- Clamps a stack of two 8.6 kg batteries in a round well of 262 mm bore, and carries the charge regulator and fuse.
- Datum: the well's axis; x points to the terminals.
- Two upright M6 rods at x 0, y ±108.
- It rests on the upper battery, 175 (x) by 166 mm (y). Live terminals 8 mm high stand at x 70, y ±45. From each, one lead goes upward, and another goes outward and down past the battery's edge to the lower battery.
- A webbing loop 25 mm wide lies across the battery along y and stands 20 mm above it as a grip. It must stay usable.
- Regulator: 55 x 152 mm, centred at x -55, with M4 screws at y ±70.
- Fuse holder: one M4 screw at x 38, y 14.
- Load: about 390 N upward if the buoy is jerked while upside down.
- Damp air with traces of hydrogen. 120 a year.

Live terminals pass through this plate, so it has to insulate. PVC sheet does that, does not corrode, and can be tapped for the M4 screws.

It is a 254 mm disc, with 4 mm of room all round to lower it into the well. At 12 mm it is thicker than the terminals are high, so they stay below its upper face. Each rod takes about 195 N some 25 mm outside the battery's edge. That bends the plate by 5 N m, a stress of only a few MPa.

Two 24 mm slots clear the terminals and let their leads up. They are open at the rim, so that the leads to the lower battery can pass outward and down without being pinched. A 44 x 174 mm window passes the webbing loop, so the battery can be lifted by it once the plate is off. Window and slots have 11 mm corner radii, which a router cutter leaves in one pass.

The model, in build123d:

```python
"""Hold-down."""

from build123d import *

CLEAR = {3: 3.4, 4: 4.5, 5: 5.5, 6: 6.6, 8: 9}
TERMINAL_Y = 45
CHANNEL_X = 58
CHANNEL_W = 24
BATTERY_CORNER = 11
LOOP_WINDOW = (44, 174)
HOLD_D = 254
HOLD_T = 12
HOLD_ROD_R = 108
REGULATOR_AT = (-55, 0)
REGULATOR_HOLES = 140
FUSE, FUSE_AT = (22, 50, 24), (38, 45)
HOLD_RODS = [Pos(0, s * HOLD_ROD_R) for s in (-1, 1)]
REGULATOR_SCREWS = [Pos(*REGULATOR_AT) * Pos(0, s * REGULATOR_HOLES / 2) for s in (-1, 1)]
FUSE_SCREW = Pos(*FUSE_AT) * Pos(0, -FUSE[1] / 2 - 6)


def well_disc(across, rod_hole):
    with BuildSketch() as disc:
        Circle(across / 2)
        with Locations(*[(CHANNEL_X + across / 2, s * TERMINAL_Y) for s in (-1, 1)]):
            RectangleRounded(across, CHANNEL_W, BATTERY_CORNER, mode=Mode.SUBTRACT)  # one slot for each terminal and its leads
        RectangleRounded(*LOOP_WINDOW, BATTERY_CORNER, mode=Mode.SUBTRACT)  # for the lifting loops
        with Locations(*HOLD_RODS):
            Circle(rod_hole / 2, mode=Mode.SUBTRACT)
    return disc.sketch


with BuildPart() as plate:
    extrude(well_disc(HOLD_D, CLEAR[6]), HOLD_T)
    with Locations(*REGULATOR_SCREWS, FUSE_SCREW):
        Hole(4 / 2)  # M4

result = plate.part
```
